- Holds the end of a control cable's housing to the outside of a prosthetic socket.
- Datum: the fixing hole's centre, on the face away from the socket.
- Fixing: one 4 mm rivet with a 14 mm head, 1.1 mm thick. The part must be able to swivel stiffly on it.
- Ferrule: stainless steel, 7 mm across and 14 mm long. It lies on the outer face, from 16 to 30 mm from the hole, and has to be joined to this part for good.
- The housing, 4.5 mm across, runs from the ferrule back over the rivet's head.
- Load: the housing pushes the ferrule away from the rivet with up to 174 N, along the ferrule's axis.
- It is in plain sight, and meets sweat, rain and sleeves.
- 300 needed a year.

A flat plate is enough here, because ferrule and rivet sit on the same face. I cut it by laser from 304 sheet, which welds to the stainless ferrule and needs no plating. The hole is drilled afterwards to 4.3 mm, so that the eye can swivel on its 4 mm rivet.

The push acts 4.5 mm above the middle of the sheet. In the 8 mm neck that bends 2 mm sheet to 174 × 4.5 / 5.3 ≈ 147 MPa, plus 11 MPa of tension. Sheet of 1.5 mm would reach about 260 MPa, above the yield of 304.

The round end is 17 mm across and shows a 1.5 mm rim outside the rivet's head. Fillets of 6 mm lead it into the neck. The neck ends 28 mm from the hole, so it lies under 12 mm of the ferrule for the weld. Its corners are rounded to 1 mm, and the welded part is polished to spare sleeves.

CAD program (CadQuery, mm):

```python
"""Anchor eye."""

import cadquery as cq

EYE_D, EYE_T, EYE_REACH, EYE_NECK, EYE_FILLET, EYE_CORNER = 17, 2, 30, 8, 6, 1
RIVET_HOLE = 4.3

# The rivet's hole is its origin.
neck_length = EYE_REACH - 2 * EYE_CORNER
neck = (
    cq.Workplane("XY")
    .center(-neck_length / 2, 0)
    .rect(neck_length, EYE_NECK)
    .extrude(EYE_T)
)

eye = (
    cq.Workplane("XY")
    .circle(EYE_D / 2)
    .extrude(EYE_T)
    .union(neck)
    .edges("|Z")
    .filter(lambda e: -EYE_D / 2 < e.Center().x < 0)
    .fillet(EYE_FILLET)
    .edges("|Z and <X")
    .fillet(EYE_CORNER)
    .faces(">Z")
    .workplane(origin=(0, 0, 0))
    .hole(RIVET_HOLE)
)

result = eye
```
